The roof of a small camera quadcopter ties its uprights together and carries the battery. From the craft's centre, with y to the tail:

- M2 screws from above go into uprights at (±12.5, -41), (±12.5, -22), (±12.5, 22) and (±10.25, 62).
- An 85 g pack lies on top and presses with about 5 N at full thrust. A 15 mm strap goes round pack and plate at y 0 and must not wander along the craft.
- At the front, a lens 14 mm across swings up through the plate's level ahead of y -44 when the camera is tilted.
- At the rear, two sleeved battery leads rise through that level between y 64 and 71, out to x ±4.3. They must not chafe.

Every gram counts. Yearly need: 500.

A flat roof with eight screws and a 5 N load needs little thickness, so it is T700 carbon laminate, 2 mm, routed.

The outline does most of the work. Between y -10 and 15 the plate narrows to 27 mm, and the wider shoulders at each end stop the strap after about 2.5 mm forward or 7.5 mm rearward. The front edge is cut back to y -41 between two horns that reach the front screws, so the lens can rise between them. At the tail a notch begins at y 61, 10 mm wide and opening rearward, for the battery leads.

Both rims have a 0.3 mm chamfer, because strap and leads would rub on a sharp laminate edge. Five pairs of windows at 13 mm pitch, and four more toward the nose, take out mass where no screw needs support. They stay inside x ±8, which leaves a continuous strip along each row of screws.

The part in CadQuery (millimetres):

```python
"""Top plate."""

import math
import cadquery as cq

DECK_T = 2
M2_CLEAR = 2.2
POST_X, POST_Y = 12.5, 22
TAIL_POST = (10.25, 62)
CAGE_TOP_Y = -41
EDGE = 0.3  # chamfer
DECK_WAIST = 13.5  # half its width where the strap lies
DECK_HALF = [(6, -41, 1.5), (11, -47, 1.5), (15.5, -45, 2.5), (15.5, -38.5, 3), (14, -35.5, 3), (14, -26.5, 3), (16, -23.5, 3), (16, -13, 2),
             (DECK_WAIST, -10, 1.5), (DECK_WAIST, 15, 1.5), (16, 19, 2), (16, 25, 2), (DECK_WAIST, 27.5, 1.5), (DECK_WAIST, 56, 2), (14.5, 58, 2), (14.5, 66.5, 2),
             (11, 70.5, 2), (7, 69, 2), (5, 61, 2)]
DECK_NOSE_WINDOWS = [[(5, -38, 0.8), (0, -32.5, 0.8)], [(0, -23.5, 2.5), (6.8, -17, 1.2), (5.5, -14.5, 1.2)]]  # halves, on the centre line
DECK_SIDE_WINDOW = [(1.5, -30, 0.8), (8, -36, 0.8), (8, -24.5, 0.8)]
DECK_VENT = [(2.5, -3, 1.1), (7.5, -5.5, 1.1), (7.5, 5.5, 1.1), (2.5, 3, 1.1)]
VENT_FIRST, VENT_PITCH, VENT_COUNT = -4.5, 13, 5


def outline(points):
    """A closed wire through corners (x, y, radius): straight sides, joined by arcs."""
    corners = []
    for before, (x, y, radius), after in zip(points[-1:] + points[:-1], points, points[1:] + points[:1]):
        at = cq.Vector(x, y)
        back, on = (cq.Vector(*before[:2]) - at).normalized(), (cq.Vector(*after[:2]) - at).normalized()
        reach = radius / math.tan(back.getAngle(on) / 2)
        corners.append((at + back * reach, at + on * reach))
    last = corners[-1][1]
    wire = cq.Workplane("XY").moveTo(last.x, last.y)
    for start, end in corners:
        wire = wire.lineTo(start.x, start.y).tangentArcPoint((end.x, end.y), relative=False)
    return wire.close()


def flipped(points):
    return [(-x, y, r) for x, y, r in reversed(points)]


def whole(half):
    """Both sides of an outline that is symmetric about the centre line."""
    return half + flipped([p for p in half if p[0]])


def pair(x, y):
    return [(x, y), (-x, y)]


def both_sides(windows):
    return [w for window in windows for w in (window, flipped(window))]


VENTS = both_sides([[(x, y + VENT_FIRST + k * VENT_PITCH, r) for x, y, r in DECK_VENT] for k in range(VENT_COUNT)])
FRONT_POSTS, REAR_POSTS = pair(POST_X, -POST_Y), pair(POST_X, POST_Y) + pair(*TAIL_POST)
DECK_SCREWS = pair(POST_X, CAGE_TOP_Y) + FRONT_POSTS + REAR_POSTS

windows = [whole(w) for w in DECK_NOSE_WINDOWS] + both_sides([DECK_SIDE_WINDOW]) + VENTS

plate = outline(whole(DECK_HALF)).extrude(DECK_T)
plate = plate.faces("<Z or >Z").edges().chamfer(EDGE)  # battery leads and strap pass its lower edge
for window in windows:
    plate = plate.cut(outline(window).extrude(DECK_T))

result = plate.cut(cq.Workplane("XY").pushPoints(DECK_SCREWS).circle(M2_CLEAR / 2).extrude(DECK_T))
```
